A sprayer's 30 litre tank drains through a fitting in its floor, and that fitting is yours. The tank is rotationally moulded HDPE with a 3 mm wall. The hole is 32 mm, in a flat area that is free for 35 mm round its centre.

Measure down from the tank's outer face. A bought filter screws on from below with an M40 x 2 female thread, from 11 to 24 mm. It has a flat seal, 39 mm outside and 26 mm inside, which should meet the fitting's end at 24 mm. Its mesh thimble, 22 mm across, stands up through the middle into the tank.

Crews unscrew the filter daily, often roughly, and the suction hose shakes it in flight. The joint with the tank must never leak pesticide or need retightening. We build 300 tanks a year.

The joint that never needs retightening is a weld, and HDPE welds reliably only to itself. That settles the material. The neck is round, so it is turned from bar and spin-welded to the tank; 300 a year do not call for a mould.

A 31.8 mm spigot, as long as the wall is thick, centres it in the hole. The 50 x 4 mm flange laps the wall by 9 mm all round. That gives the weld its area and spreads the wrench's pull over the tank's floor.

The 26 mm bore leaves 2 mm round the filter's thimble and matches the seal's inside. The M40 x 2 thread runs from 9 to 24 mm, so the filter's thread stops 2 mm short of its upper end. Between flange and thread the neck is relieved to 37 mm, where the threading tool runs out. The wall there is still 5.5 mm. A 1.5 mm chamfer at the end starts the filter straight, and the flat face inside it carries the seal.

The model, in build123d:

```python
"""Outlet neck. z counts down from the tank's outer face, so the model stands upside down."""

from build123d import *

TANK_WALL = 3
OUTLET_HOLE = 32
OUTLET_BORE = 26
OUTLET_THREAD = (40, 2)
OUTLET_H = 24
OUTLET_FLANGE = (50, 4)
OUTLET_NECK = 9


def turned(*profile):
    """A solid about z from its (radius, height) corners."""
    with BuildPart() as part:
        with BuildSketch(Plane.XZ):
            Polygon(*profile, align=None)
        revolve(axis=Axis.Z)
    return part.part


def neck_profile(hole, bore, flange, thread, high, relief, seat=None):
    """A neck that is spin-welded into the tank's wall: spigot, flange, relief, thread, and a seat (diameter, depth) in its mouth."""
    r, root = thread[0] / 2, thread[0] / 2 - 0.75 * thread[1]
    mouth = [(seat[0] / 2, high), (seat[0] / 2, high - seat[1]), (bore / 2, high - seat[1])] if seat else [(bore / 2, high)]
    return [(bore / 2, -TANK_WALL), (hole / 2 - 0.1, -TANK_WALL), (hole / 2 - 0.1, 0), (flange[0] / 2, 0), (flange[0] / 2, flange[1]), (root, flange[1]), (root, relief),
            (r, relief), (r, high - 1.5), (r - 1.5, high), *mouth]


OUTLET_PROFILE = neck_profile(OUTLET_HOLE, OUTLET_BORE, OUTLET_FLANGE, OUTLET_THREAD, OUTLET_H, OUTLET_NECK)

result = turned(*OUTLET_PROFILE)
```
